A camera slides into a round steel housing on this carrier. Datum: the middle of the housing, on its axis; z forward, y up; mm.

1. Housing bore: 88. The front cover's skirt begins at z 81.
2. A fixed plate behind, with its face at z −68, holds the carrier by two M4 screws from the rear at x ±8, y −36, in 5 mm holes.
3. Camera: 0.29 kg, flat base at y −31, M3 threads at z 22 and 44, screwed from below. Its centre of mass is near z 60.
4. A lamp's lead comes up through the housing's floor at z 0; its plug needs a 9 mm way, with a rubber bush 11 across.
5. Bumps of 3 g; the picture must not shake.
6. The housing is dry and closed. 400 a year.

Flat 6061 bar, 30 × 10 mm, needs only sawing, drilling, tapping and a milling cut across its rear end. Lying in the round bore, its lower corners clear the wall by 0.2 mm, and the middle stands 2.8 mm above it. That is room for the camera's M3 screws if they have button heads, 1.65 mm high; cap heads, 3 mm high, would hit the wall.

The bar is held at its rear end only, so stiffness matters more than strength. At 3 g the camera bends it with 8.5 N × 128 mm, which is 2 MPa. With 10 mm of thickness its own frequency is near 140 Hz if the screwed end doesn't give, well above what wheels on paving stir up.

It runs from z −68 to 78 and stops 3 mm short of the cover's skirt. The two M4 holes are tapped into the end, 8 mm deep, at mid-thickness. That end is milled square to the underside, within 0.01 mm over the 10 mm of thickness: left as sawn, half a degree out, it would move the front end by 1.3 mm, and the corners have only 0.2 mm. The plate's 5 mm holes would also let the whole bar drop by 0.5 mm, so it lies on two 0.2 mm strips, one along each lower corner, while the screws are tightened; the strips are then drawn out at the front. A plate that leans moves the front end as a bad saw cut does, so the front corners are then tried with a 0.1 mm feeler, and the joint is shimmed if it doesn't pass. An 11 mm hole at z 0 takes the bush for the lamp's lead.

The model, in build123d:

```python
"""Sled. y = 0 is the bar's underside, 41.15 mm below the housing's axis; x and z are measured from the brief's datum."""

from math import acos, radians, tan
from build123d import *

PITCH = {3: 0.5, 4: 0.7, 5: 0.8, 6: 1, 8: 1.25, 10: 1.5, 12: 1.75}
TAP_DRILL = {3: 2.5, 4: 3.3, 5: 4.2, 6: 5, 8: 6.8, 10: 8.5}
CLEAR = {3: 3.4, 4: 4.5, 5: 5.5, 6: 6.6, 8: 9, 10: 11, 12: 12.5, 16: 16.5, 20: 20.5}
BUSH_D = 11
SLED_W, SLED_T, SLED_ENDS, SLED_SCREWS, SLED_TAP, CAMERA_SCREWS = 30, 10, (-68, 78), (-8, 8), 8, (22, 44)


def facing(origin, z, x=None):
    return Plane(origin, x_dir=x, z_dir=z).location


def up(z, turn=0):
    return Location((0, 0, z), (0, 0, turn))


def spots(points, z=0):
    return [Location((x, y, z)) for x, y in points]


def radial(radius, z, angle):
    return up(z, angle) * facing((radius, 0, 0), (1, 0, 0), (0, 0, 1))


FLIP = Location((0, 0, 0), (180, 0, 0))


def contour(corners):
    """A turned section's points (radius, z, bend), with its chamfers and radii worked in; bend is the radius of an arc that ends there, positive if it turns left."""
    points = []
    for i, (d, z, *edge) in enumerate(corners):
        here = Vector(d / 2, z)
        back, ahead = [(Vector(q[0] / 2, q[1]) - here).normalized() for q in (corners[i - 1], corners[(i + 1) % len(corners)])]
        if not edge:
            points.append((here.X, here.Y, 0))
            continue
        radius = max(-edge[0], 0)
        reach = radius / tan(acos(back.dot(ahead)) / 2) if radius else edge[0]
        a, b = here + back * reach, here + ahead * reach
        points += [(a.X, a.Y, 0), (b.X, b.Y, radius if ahead.cross(back).Z > 0 else -radius)]
    return points


def turned(corners):
    points = contour(corners)
    with BuildSketch(Plane.XZ) as sketch:
        with BuildLine():
            for a, b in zip(points, points[1:] + points[:1]):
                RadiusArc(a[:2], b[:2], -b[2]) if b[2] else Line(a[:2], b[:2])
        make_face()
    return sketch.sketch


def tapped(d, depth):
    """A blind tapped hole below z = 0: the thread, three pitches of drilled hole and the drill's point."""
    core, floor = TAP_DRILL[d], depth + 3 * PITCH[d]
    with BuildPart() as hole:
        revolve(turned([(0, -floor - core / 2 / tan(radians(70))), (core, -floor), (core, -depth), (d, -depth), (d, 1), (0, 1)]), Axis.Z)
    return hole.part


with BuildPart() as sled:
    with Locations(up(SLED_ENDS[0])):
        Box(SLED_W, SLED_T, SLED_ENDS[1] - SLED_ENDS[0], align=(Align.CENTER, Align.MIN, Align.MIN))
    for places, d in ((CAMERA_SCREWS, CLEAR[3]), ((0,), BUSH_D)):
        with Locations(*[radial(0, z, 90) for z in places]):
            Hole(d / 2)
    with Locations(*[p * FLIP for p in spots([(x, SLED_T / 2) for x in SLED_SCREWS], SLED_ENDS[0])]):
        add(tapped(4, SLED_TAP), mode=Mode.SUBTRACT)

result = sled.part
```
